- Closes a two-jaw hand clamp by pushing its plates apart behind the hinge.
- Datum: hinge axis. A tube of 12 mm outside diameter and 41 mm length lies on it, between side walls 42 mm apart.
- With the clamp closed on its work, the two flat plates lie 11.1 mm either side of the axis. Each is free for a foot up to 22 mm behind it.
- Moment: at least 2,250 N mm closed, after all play is taken up. Opening turns the plates 13° towards each other, and the moment may then reach 5,500 N mm at most.
- The plates are soft aluminium and must not be scratched by sharp ends.
- Opened by hand at every filtration; washed, and autoclaved at 121 °C.
- 6,000 a year.

Closed, the spring should give more than 2,250 N mm. Over the next 13° it should gain little, for the sake of the hand and the wire. That asks for a soft spring, well wound up. Wire of 3.8 mm in 9.5 turns at 16.6 mm mean diameter gives about 68.5 N mm per degree. Wound 42° it holds 2,880 N mm, and 3,770 at full opening. Five turns would be nearly twice as stiff, end near 4,600 and bring the wire to about 850 MPa before curvature.

Stress at full opening is 32 × 3,770 / (π × 3.8³) = 700 MPa, about 845 with the coil's curvature. Hard-drawn stainless 301, near 1,500 MPa in strength, takes that and the steam.

The coil is 12.8 mm inside, which leaves 0.8 mm over the tube, and 40.3 mm long, which fits between the walls. It is wound on a wire former, and opening winds it tighter. Each leg ends in a foot that lies flat on its plate from 10 to about 17 mm behind the axis. The last 3 mm turn away by 25°, so the cut end does not dig in.

CAD program (CadQuery, mm):

```python
"""Torsion spring, drawn as it sits in the closed clamp, already wound 42 degrees.

It is made with its legs 42 degrees further apart: free, the coil has 9.38 turns at 16.8 mean diameter.
"""

from math import asin, atan2, cos, degrees, hypot, radians, sin
import cadquery as cq

MEMBRANE_T = 0.15
BASE_FLANGE = 7
FUNNEL_FLANGE = 12
GRIP = BASE_FLANGE + MEMBRANE_T + FUNNEL_FLANGE
PAD = 1.5
JAW_GAP = GRIP + 2 * PAD
WIRE = 3.8
COIL_R = 8.3
COILS = 9.5
COIL_PITCH = 3.85
HEEL_X, TOE_X, TIP, TIP_TURN, LEG_R = 10, 18.5, 3, 25, 8
FOOT_Z = (JAW_GAP - WIRE) / 2
SPLAY = degrees(atan2(FOOT_Z, HEEL_X) - asin(COIL_R / hypot(HEEL_X, FOOT_Z)))
WRAP = 360 * COILS - 2 * SPLAY
LEG_Y = COIL_PITCH * WRAP / 360 / 2


def spring_leg(side):
    """A leg's centre line, from the coil to its cut end: the coil lies about z, and the legs point along +x."""
    splay, turn = radians(SPLAY), radians(TIP_TURN)
    corners = [(-COIL_R * sin(splay), COIL_R * cos(splay)), (HEEL_X, FOOT_Z), (TOE_X, FOOT_Z), (TOE_X + TIP * cos(turn), FOOT_Z - TIP * sin(turn))]
    return cq.Wire.makePolygon([cq.Vector(x, side * y, -side * LEG_Y) for x, y in corners]).fillet(LEG_R)


def spring_end(side):
    """The wire's round section where a leg meets the coil."""
    splay = radians(SPLAY)
    plane = cq.Plane(origin=(0, 0, -side * LEG_Y), xDir=(0, 0, 1), normal=(cos(splay), side * sin(splay), 0))
    return cq.Workplane(plane).moveTo(0, -side * COIL_R).circle(WIRE / 2)


coil = cq.Wire.makeHelix(COIL_PITCH, 2 * LEG_Y, COIL_R, center=cq.Vector(0, 0, -LEG_Y)).rotate(
    cq.Vector(0, 0, 0), cq.Vector(0, 0, 1), 90 + SPLAY
)
spring = spring_end(1).sweep(coil, isFrenet=True)
for side in (1, -1):
    spring = spring.union(spring_end(side).sweep(spring_leg(side)))

result = spring
```
